Each end of a 3 m busbar trunking length has a notch in its front sheet for a plug-in joint. We need an insulating closure for the notch's inner end that also keeps the four live bar tips down. One design serves both ends: 60,000 a year.

Measure from the cut end, the centreline and the sheet's inner face.
- The notch ends at 69 mm. It is 56 mm wide from 50 mm, 59 mm from 57 mm and 43 mm from 63 mm.
- Bars: at ±7.25 and ±21.75 mm, 4.2 mm thick, tops 5.9 mm deep. They reach 85 °C and slide 1.8 mm lengthwise.
- Rail: fins 1.5 mm thick at 0, ±14.5 and ±29 mm, tops 2.2 mm deep; guides spanning 5.6 mm at each bar's foot; floor 15.4 mm deep.
- Steel pillars: 8.4 mm across, at 78 mm, ±34.1 mm.
- Trough: 78.4 mm wide inside.
- In the notch, 2.9 mm is free above the datum face.

The joint stops against this part at 50 mm; allow a 140 N push.

The part has to close the notch's inner end, stop the joint and hold the bars in their rail. PBT-GF30 V0 insulates, resists flame and stays stiff beside bars at 85 °C; 60,000 a year suits moulding.

A 2 mm plate fits the 2.2 mm between sheet and fins, so it is trapped without fasteners. It runs from 50 to 86 mm, 17 mm past the notch. Open-sided slots, 8.6 mm wide, fork round the pillars and pass the joint's push to them: 140 / (2 x 8.4 x 2) = 4 MPa.

Near the 50 mm edge a comb hangs to 0.2 mm above the rail's floor. Its bar slots end 0.2 mm above the bar tips, so these can lift no further, and they widen from 5.2 to 7.2 mm at the foot to pass the guides. The slots run straight through, so the bars can slide. Comb and slots are drafted to leave the mould. Both halves match about the centreline, so the part also fits the other end when turned round. The face has four low ribs and six shallow recesses.

The part in CadQuery (millimetres):

```python
"""End insulator. Comb that spaces the bar tips, shut in between rail and front sheet, with a fork round each pillar.

x runs from the cut end and y from the centreline. z = 0 is the front sheet's outer face, 0.8 mm above
the inner face that the brief measures from; depths run toward -z.
"""

import cadquery as cq

DEPTH = 27.5
LIP = 9
SHEET = 0.8
BACK = LIP - DEPTH
PILLAR_X = 78
SCREW_Y = 34.1
PILLAR_D = 8.4
WALL = 2
THIN = 1.5
PLAY = 0.2
PITCH = 14.5
BAR_H = 9
RIDER_T = 0.5
BAR_FOOT = BACK + SHEET + THIN
INSULATOR_X, INSULATOR_LENGTH, INSULATOR_W = 50, 36, 77
BAR_YS = [(i - 1.5) * PITCH for i in range(4)]
FIN_YS = [(i - 2) * PITCH for i in range(5)]


def sunk_panels():
    """Shallow recesses between the ribs on an end insulator's face."""
    return (
        cq.Workplane("XY", origin=(INSULATOR_X + 7.5, 0, -SHEET))
        .rarray(6.5, PITCH, 2, 3)
        .rect(5, 9)
        .extrude(-0.4)
        .edges("|Z")
        .fillet(0.5)
    )


comb_foot = BAR_FOOT + PLAY
plate = (
    cq.Workplane("XY", origin=(INSULATOR_X + INSULATOR_LENGTH / 2, 0, -SHEET))
    .placeSketch(cq.Sketch().rect(INSULATOR_LENGTH, INSULATOR_W).vertices().fillet(0.5))
    .extrude(-WALL, taper=1)
)
comb = (
    cq.Workplane("XY", origin=(INSULATOR_X + THIN, 0, -SHEET - WALL))
    .rect(1.8, INSULATOR_W - 1)
    .extrude(comb_foot + SHEET + WALL, taper=1)
)

bar_gap_h = BAR_H + RIDER_T
fin_gap_h = -SHEET - WALL - comb_foot
gaps = (
    cq.Sketch()
    .push([(y, comb_foot + bar_gap_h / 2) for y in BAR_YS])
    .trapezoid(7.2, bar_gap_h, 84)
    .reset()
    .push([(y, comb_foot + fin_gap_h / 2) for y in FIN_YS])
    .trapezoid(2.4, fin_gap_h, 89)
    .reset()
)
comb_gaps = cq.Workplane("YZ").placeSketch(gaps).extrude(PILLAR_X)

ribs = (
    cq.Workplane("XY", origin=(0, 0, -SHEET))
    .pushPoints([(INSULATOR_X + 6.5, y) for y in BAR_YS])
    .slot2D(12, 2.2)
    .extrude(THIN, taper=10)
)

fork_y = SCREW_Y + PILLAR_D / 2
forks = (
    cq.Workplane("XY", origin=(0, 0, -SHEET))
    .pushPoints([(PILLAR_X, -fork_y), (PILLAR_X, fork_y)])
    .slot2D(2 * PILLAR_D + PLAY, PILLAR_D + PLAY, 90)
    .extrude(-WALL)
)

result = plate.union(comb).cut(comb_gaps).union(ribs).cut(sunk_panels()).cut(forks)
```
